The coil of a 24 V holding brake, 1250 turns of 0.2 mm enamelled wire, needs a former that insulates it from the iron round it. The former drops into a ring-shaped pot that is open at the front, 15 mm deep, 25 mm across at its inner wall and 37.5 mm at its outer one, and is potted there. A slot 7 mm wide runs through the outer wall over the pot's whole depth, and the coil's two leads leave by it. The coil gives off 8.3 W and shares the motor's heat, nothing may stand out of the pot because the armature closes on its rim, and the yearly need is 50,000.

Copper room decides this piece: every tenth of wall is lost to the coil. It is moulded in PA6-GF30 V0, which stands the heat with walls of about 1 mm.

The bore clears the pot's inner wall by 0.1 mm and the flanges clear the outer wall by 0.2 mm. The length of 14.9 mm stays 0.1 mm below the rim. This leaves a groove about 12.8 x 4.9 mm, or 63 mm2, for 39 mm2 of copper, so the wire has to be wound in layers.

Two slides form the groove, and its flanks open by 1 degree to let them out. The bore widens by 0.13 mm in radius toward the front to come off the core. With so little clearance outside, the gate's stub would touch the pot, so it lies in a notch 0.5 mm deep in the front flange.

The part in build123d (millimetres):

```python
"""Brake spool."""

from math import radians, tan
from build123d import *

GATE_W, GATE_SINK = 2.4, 0.5  # where a moulding's rim fits closely, its gate is sunk by the height of the stub
POT_D0 = 25
POT_D1 = 37.5
SPOOL_L, SPOOL_WALL, SPOOL_PLAY, SPOOL_DRAFT = 14.9, 1.05, 0.1, 0.13


def run(length, angle):
    """How far a face of that length leans at that angle."""
    return length * tan(radians(angle))


def half_section(*points):
    """A closed outline of (radius, z), to be revolved about Z; a third number rounds that corner."""
    with BuildSketch(Plane.XZ) as section:
        Polygon(*[p[:2] for p in points], align=None)
        for r, z, radius in (p for p in points if len(p) == 3):
            fillet(section.vertices().sort_by_distance((r, z, 0))[0], radius)
    return section.sketch


def winding_room(rim):
    """The spool's groove out to rim; its flanks open for the slides."""
    barrel = POT_D0 / 2 + SPOOL_PLAY + SPOOL_WALL
    flank = SPOOL_WALL - run(rim - barrel, 1)
    return half_section((barrel, SPOOL_WALL, 0.3), (rim, flank), (rim, SPOOL_L - flank), (barrel, SPOOL_L - SPOOL_WALL, 0.3))


bore, rim = POT_D0 / 2 + SPOOL_PLAY, POT_D1 / 2 - 2 * SPOOL_PLAY
with BuildPart() as spool:
    revolve(half_section((bore + SPOOL_DRAFT, 0), (rim, 0), (rim, SPOOL_L), (bore, SPOOL_L)), Axis.Z)
    revolve(winding_room(rim), Axis.Z, mode=Mode.SUBTRACT)
    # a notch in the front flange keeps the gate's stub off the brake body
    with BuildSketch():
        with Locations((0, rim - GATE_SINK)):
            RectangleRounded(GATE_W + 1, 2, 0.4, align=(Align.CENTER, Align.MIN))
    extrude(amount=SPOOL_WALL, mode=Mode.SUBTRACT)

result = spool.part
```
